Carry a door's gasket across its top and bottom edges. The door, part of a nitrogen cabinet, is a tray of 1.21 mm 304 sheet, 23.5 mm deep. Its long sides have inward lips 28 mm wide, but its end walls have none.

- **Length:** the side lips stand 392 mm apart.
- **End wall:** flat inside from 2.4 mm behind the door's front face to its edge at 23.5 mm.
- **Gasket:** a bonded sponge profile 10 mm wide, its centreline 15 mm from the door's outer end face. It runs on over the side lips, so its seat must be level with them.
- **Load:** the shut gasket presses with an estimated 40 N per metre.
- **Tightness:** nitrogen fills the door, and none may escape between this part and the door.
- **Room:** the window's rubber begins 95 mm from the door's end.
- **Quantity:** 2,400 a year, two to a door.

A step or gap under the gasket would leak, so this angle continues the side lips at their own height and width. It is folded from 1.21 mm 304 like the door, and the two are welded together gas-tight.

The flange is 26.8 mm wide. With the end wall's 1.2 mm in front of it, it ends level with the 28 mm side lips. Its bend is over 3.6 mm from the door's end and the gasket begins at 10 mm, so the whole gasket sits on flat sheet.

The other leg lies against the end wall. It starts 6 mm behind the door's front, which keeps it 3.6 mm clear of the wall's own bend, and gives 15 mm of flat lap.

At 391.6 mm long it drops between the side lips with 0.2 mm at each end, a gap that weld closes. The gasket crosses both of these welds, so they are dressed flush with the lips. The load is slight: 0.04 N/mm x 12.6 mm on a section of 0.24 mm³ per mm is about 2 MPa.

CAD program (CadQuery, mm):

```python
"""Door lip. An angle that carries the gasket across the door's top and bottom.

y = 0 is the end wall's inner face, 1.21 mm inside the door's outer end face; z counts back from the door's front face.
"""

import cadquery as cq

T = 1.21
DOOR_W = 448
DOOR_D = 23.5
DOOR_LIP = 28

# The section of the bent sheet: inner bend radius T, outer 2 * T
result = (
    cq.Workplane("YZ")
    .moveTo(0, 6)
    .lineTo(0, DOOR_D - 2 * T)
    .tangentArcPoint((2 * T, DOOR_D), relative=False)
    .lineTo(DOOR_LIP - T, DOOR_D)
    .lineTo(DOOR_LIP - T, DOOR_D - T)
    .lineTo(2 * T, DOOR_D - T)
    .tangentArcPoint((T, DOOR_D - 2 * T), relative=False)
    .lineTo(T, 6)
    .close()
    .extrude(DOOR_W / 2 - DOOR_LIP - 0.2, both=True)
)
```
